Design the foot that closes the lower end of a small quadcopter's leg and meets the floor of a sports hall. Four go on each craft, 800 a year.

- Datum: the middle of the joint's rim, 36.4 mm above the floor. The leg leans 12° from upright there, outward at the bottom.
- The leg's stub reaches 10 mm below the rim along the leaning axis. It is 22 mm wide. Front to back it measures 19.4 mm at the rim and 18 mm at its end, with both faces bevelled toward the sides by about 2 mm. Its end is rounded to a 3 mm radius at front and back, so these faces run straight for only the upper 7 mm of the joint.
- The joint is never opened again.
- Landing: 25 N upward through the foot, often with a knock from the side.
- It hangs at the end of a long arm, so it should be light.

Lightness asks for a hollow foot, and knocks for a tough plastic, so this is a thin polycarbonate shell, injection moulded. It is open only at the rim and tapers downward, so it draws off a single core along its length with no slides.

The upper 10 mm is a socket shaped to the stub, with 0.12 mm of play on each side for glue, which the draft widens to 0.3 mm at the top of the two flanks. Above the stub's rounded end, the front and back faces alone give 2 × 22 × 7 = 308 mm² of glue, so 25 N loads it with only 0.08 MPa. The bevelled faces also stop the foot turning on the leg.

Outside, the foot is 26.8 mm wide and 24.1 mm front to back at the rim, which leaves just over 2 mm of wall at the socket's flat sides and less at its corners. It is 36 mm long and narrows to about 23 × 8 mm at the sole. Below the socket the walls stay near 2.3 mm, and the sole is 2.5 mm thick. A 1 mm radius rounds the sole's edge.

The model, in CadQuery:

```python
"""Foot. A hollow shoe that is drawn off its core along z, which runs up the leaning leg from the middle of the rim; its front (+x) faces outward."""

import math
import cadquery as cq

THIGH_CROWN = [(5, 2), (6, 17)]  # the leg's front and back, each way from its middle plane: width and slope in degrees of the two facets
DRAFT = 1
FOOT = [(0, -11.9, 12.2, 13.4, 3.2), (-11, -11, 11.1, 13.1, 3.6), (-21, -9.8, 9.1, 12.8, 3.7), (-30, -8.2, 5.6, 12.3, 3.1), (-36, -6.5, 1.7, 11.6, 2.2)]
FOOT_WALL = 2
ANKLE = [(2, -9.7, 10), (-10, -8.9, 9.1)]  # the leg's end in the foot: height, back, front
ANKLE_PLAY = 0.12  # on each side, filled by the glue
THIGH_HALF = sum(width for width, _ in THIGH_CROWN)


def foot_body(rows, wall=0):
    """A smooth body through level sections with a crowned back and a bevelled front."""
    sections = []
    for z, back, front, half, bevel in rows:
        back, front, half, bevel = back + wall, front - wall, half - wall, bevel - wall * 0.3
        flat, heel = half * 0.4, bevel * 0.7
        points = [(back, -flat), (back + heel, -half), (front - bevel, -half), (front, -flat), (front, flat), (front - bevel, half), (back + heel, half), (back, flat)]
        section = cq.Wire.makePolygon([cq.Vector(x, y, z) for x, y in points], close=True)
        sections.append(section.fillet2D(bevel * 0.55, section.Vertices()))
    return cq.Workplane(obj=cq.Solid.makeLoft(sections))


(top, *_), (stop, *_) = ANKLE
(flat, slope), (wide, steep) = THIGH_CROWN
first, second = flat * math.tan(math.radians(slope)), wide * math.tan(math.radians(steep))

foot = foot_body(FOOT).faces("<Z").edges().fillet(1)
foot = foot.cut(foot_body([(stop + 0.5, *FOOT[1][1:]), *FOOT[2:4], (FOOT[4][0] + FOOT_WALL + 0.5, -7.2, 3.6, 11.9, 2.7)], FOOT_WALL + 0.3))

sections = []
for z, back, front in ANKLE:  # the socket for the leg
    back, front, half = back - ANKLE_PLAY, front + ANKLE_PLAY, THIGH_HALF + ANKLE_PLAY + (z - stop) * math.tan(math.radians(DRAFT))
    side = [(back + first, flat), (back + first + second, half), (front - first - second, half), (front - first, flat)]
    points = [(back, 0), *[(x, -y) for x, y in side], (front, 0), *reversed(side)]
    sections.append(cq.Wire.makePolygon([cq.Vector(x, y, z) for x, y in points], close=True))
foot = foot.cut(cq.Workplane(obj=cq.Solid.makeLoft(sections, True)))

result = foot
```
